Four spring plungers lock a lift-off module between the upright side rails of a robot's steel deck. Each plunger has an M16 x 1.5 thread and a thin lock nut, 24 mm across flats, and needs a firm seat on the outside of a 4 mm rail, which has an 18 mm hole. With the water jet sideways, the module pushes a plunger's pin upward with up to 700 N, 10 mm inward from the rail's outer face. The rail ends 31 mm above the hole's centre, and the deck lies 49 mm below it. Rain and knocks are normal, the deck is powder coated after welding, and 120 seats a year are wanted.

The rail alone would give the plunger 4 mm of thread, less than three turns, to hold a pin that is pushed sideways. A welded ring gives it 10 mm, more than six turns.

It is drilled, tapped M16 x 1.5 and parted from S235 bar, which welds to the rail. The diameter of 32 mm does two things. It overlaps the 18 mm hole by 7 mm all round, which leaves a land for the weld. After a 1 mm chamfer, the outer face is still 30 across, more than the lock nut's corners at 27.7, so the nut seats fully.

The weld is 100 mm long round the ring, so 700 N on a 10 mm lever hardly loads it.

CAD program (build123d, mm):

```python
"""Plunger boss."""

from build123d import *

PLUNGER_BOSS = (32, 10)


def outline(corners, plane):
    """A sketch through corners (a, b), or (a, b, radius) where they are rounded."""
    with BuildSketch(plane) as sketch:
        with BuildLine():
            Polyline(*[p[:2] for p in corners], close=True)
        make_face()
        for a, b, radius in (p for p in corners if len(p) == 3 and p[2]):
            fillet(sketch.vertices().sort_by_distance((a, b, 0))[0], radius)
    return sketch.sketch


def turned(profile, plane=Plane.XY, mode=Mode.ADD, arc=360):
    """A profile of corners (diameter, z) revolved about a plane's normal; a part of a turn lies evenly about its X."""
    plane = plane if arc == 360 else Plane(plane.location * Rot(0, 0, -arc / 2))
    section = Plane(plane.origin, x_dir=plane.x_dir, z_dir=-plane.y_dir)
    revolve(outline([(p[0] / 2, *p[1:]) for p in profile], section), Axis(plane.origin, plane.z_dir), arc, mode=mode)


d, length = PLUNGER_BOSS
with BuildPart() as boss:
    turned([(16, 0), (d, 0), (d, length - 1), (d - 2, length), (16, length)])  # tapped M16 x 1.5

result = boss.part
```
